The solenoid air valve in our power cabinet needs a support. The datum is the floor and the middle between its two M4 threads, which lie 70 mm apart across the cabinet.

- Valve: its flat mounting face looks forward, 23.5 mm behind the line of the threads. Two through holes for M4 lie 16 mm apart, 74.5 mm above the floor.
- Valve plug: it stands forward from the same face, starts 103 mm above the floor and reaches 28 mm to the right.
- Coil deck: it begins 9.5 mm in front of the threads, 8.5 mm above the floor.
- Cable-tie mount: 19 mm square, stuck on the side facing the valve, centred 28 mm to the right and 42.5 mm up.

Valve, plug and fittings weigh 0.2 kg. They are joined to the support at the bench, lowered in together and screwed down from above. The cabinet is dry inside. We need 300 a year.

Valve, plug and fittings weigh only 0.2 kg, so one folded angle of 1.52 mm sheet will do. With the valve 22 mm behind the web, the bend sees 2 N × 22 mm / (84 × 1.52² / 6) = 1.4 MPa. The part is laser cut and bent once from galvanised steel, which needs no paint in a dry cabinet.

The foot points forward, away from the valve, so a screwdriver reaches both screws from above. Their 8 mm heads start 31 mm from the middle, and the plug ends at 28 mm. The foot runs 9 mm past the screws and so passes the coil deck as the unit is lowered.

The web is 85 mm high and stays 18 mm below the plug. At 84 mm wide it holds the whole tie mount, whose outer edge lies 37.5 mm from the middle. Two 7.1 mm holes take pressed-in standoffs, which bridge the 10.5 mm between web and valve.

CAD program (build123d, mm):

```python
"""Air bracket. The origin is on the floor, in the middle of the web's front face, 11.5 mm behind the line of the threads; x points right, y back, z up."""

from build123d import *

UP = (0, 0, 1)
BACK = (0, 1, 0)
STANDING = (Align.CENTER, Align.CENTER, Align.MIN)
SIDES = (-1, 1)
CLEAR = {3: 3.4, 4: 4.5, 5: 5.5}  # clearance holes
STANDOFF_D = {3: 4.2, 4: 7.1}
SHEET = 1.52  # all sheet metal, and its inner bend radius
FOOT_H = 18
FLOOR_Z = FOOT_H + SHEET
BRACKET_FOOT, BRACKET_HOLE = 22, 13
AIR_Z = 104
VALVE_HOLES = 16
VALVE_HOLE_DROP = 10
AIR_BRACKET_L, AIR_WEB_H, AIR_FOOT_HOLES = 84, 85, 70
AIR_WEB_HOLES = [(s * VALVE_HOLES / 2, 0, AIR_Z - VALVE_HOLE_DROP - FLOOR_Z) for s in SIDES]


def at(point, way=UP):
    """A place whose z axis points along way."""
    return Location(Plane(point, z_dir=way))


def folded(points, plane):
    """The section of a sheet with square bends; the points follow one face, with the metal on their left."""
    face = [Vector(p) for p in points]
    ways = [(b - a).normalized() for a, b in zip(face, face[1:])]
    lefts = [Vector(-w.Y, w.X) * SHEET for w in ways]
    other = [p + a + b for p, a, b in zip(face, [Vector(), *lefts], [*lefts, Vector()])]
    with BuildSketch(plane) as sketch:
        with BuildLine():
            Polyline(*face, *other[::-1], close=True)
        make_face()
        for k in range(1, len(face) - 1):
            outer, inner = (face[k], other[k]) if ways[k - 1].cross(ways[k]).Z > 0 else (other[k], face[k])
            fillet(sketch.vertices().sort_by_distance(outer)[0], 2 * SHEET)
            fillet(sketch.vertices().sort_by_distance(inner)[0], SHEET)
    return sketch.sketch


def drill(points, way, d, depth):
    """Flat-bottomed or through holes from the points, along way."""
    with Locations(*[at(p, way) for p in points]):
        Cylinder(d / 2, depth, align=STANDING, mode=Mode.SUBTRACT)


# the valve stands off its web
with BuildPart() as bracket:
    extrude(folded([(SHEET - BRACKET_FOOT, 0), (SHEET, 0), (SHEET, AIR_WEB_H)], Plane.YZ), AIR_BRACKET_L / 2, both=True)
    drill(AIR_WEB_HOLES, BACK, STANDOFF_D[4], SHEET)
    drill([(s * AIR_FOOT_HOLES / 2, SHEET - BRACKET_HOLE) for s in SIDES], UP, CLEAR[4], SHEET)

result = bracket.part
```
